- Holds the gearbox and motor of a screw lift above the lifting screw and in line with it.
- Datum: the screw's axis, and the gearbox's output face as height 0.
- Gearbox: 60 mm body, 40 mm pilot, four M5 threads on a 52 mm circle, shaft pointing down.
- Coupling on that shaft: 36 mm diameter, its top at -17 mm.
- Support: an upright steel plate, its machined face 36 mm behind the axis. It can be recessed and drilled to suit, and is reachable from behind.
- A cover lies 34 mm in front of the axis; moving bars pass 80 mm to each side.
- Load: 16 Nm peak torque about the axis and about 3 kg of drive.
- Dry, enclosed; 150 a year.

Alignment matters more than strength here: 16 Nm over two screws 76 mm apart is only about 210 N each. Aluminium 6061 milled from plate gives square faces and a true bore without welding.

The block is 16 mm thick, which fits above the coupling with 1 mm to spare. It also leaves 4 mm of metal on each side of the M8 threads in its back edge. These sit 38 mm off the axis and take screws from behind the plate, so no lug is needed in front. At 100 mm wide, the block can lie between the flanks of a milled recess that locates it sideways.

The 40 mm bore takes the gearbox's pilot, and four 5.5 mm holes take its screws from below. The front ends 30 mm from the axis, 4 mm short of the cover, with its corners chamfered.

The model, in CadQuery:

```python
"""Motor bracket. The screw's axis is x = y = 0, with the steel plate towards +x; the gearbox's output face, height 0 in the brief, is at z = 688."""

import math
import cadquery as cq

SIDES = (-1, 1)
PITCH = {3: 0.5, 4: 0.7, 5: 0.8, 6: 1, 8: 1.25, 10: 1.5, 12: 1.75}  # ISO 261
CORE = {3: 2.5, 4: 3.3, 5: 4.2, 6: 5, 8: 6.8, 10: 8.5, 12: 10.2}
CLEAR = {3: 3.4, 4: 4.5, 5: 5.5, 6: 6.6, 8: 9, 10: 11}  # ISO 273
LEAD_IN = 0.5
MAST_X = 68
SEAT_X = MAST_X + 2  # floor of the milled seats
GEARBOX_PILOT = 40
GEARBOX_PCD = 52
SCREW_X = 34
BRACKET_Z, BRACKET_T, BRACKET_W = 672, 16, 100
BLOCK_FRONT = 4


def tap(place, d, depth):
    """A blind thread, drilled three pitches deeper."""
    drilled = depth + 3 * PITCH[d]
    tip = drilled + CORE[d] / 2 / math.tan(math.radians(118 / 2))
    return (
        cq.Workplane("XY", origin=place)
        .polyline([
            (0, 0),
            (0, d / 2),
            (-depth, d / 2),
            (-depth, CORE[d] / 2),
            (-drilled, CORE[d] / 2),
            (-tip, 0),
        ])
        .close()
        .revolve(360, (0, 0), (1, 0))
    )


part = (
    cq.Workplane("XY", origin=(BLOCK_FRONT - SCREW_X, 0, BRACKET_Z))
    .box(SEAT_X - BLOCK_FRONT, BRACKET_W, BRACKET_T, centered=(False, True, False))
    .edges("|Z and <X")
    .chamfer(6)
)

# gearbox pilot with its lead-in
part = part.faces(">Z").workplane(origin=(0, 0, 0)).hole(GEARBOX_PILOT)
part = part.faces(">Z").edges("%CIRCLE").chamfer(LEAD_IN)

# gearbox screws
part = (
    part.faces(">Z")
    .workplane(origin=(0, 0, 0))
    .polarArray(GEARBOX_PCD / 2, 45, 360, 4)
    .hole(CLEAR[5])
)

# bracket screws, from behind
for s in SIDES:
    part = part.cut(tap((SEAT_X - SCREW_X, s * 38, BRACKET_Z + BRACKET_T / 2), 8, 17))

result = part
```
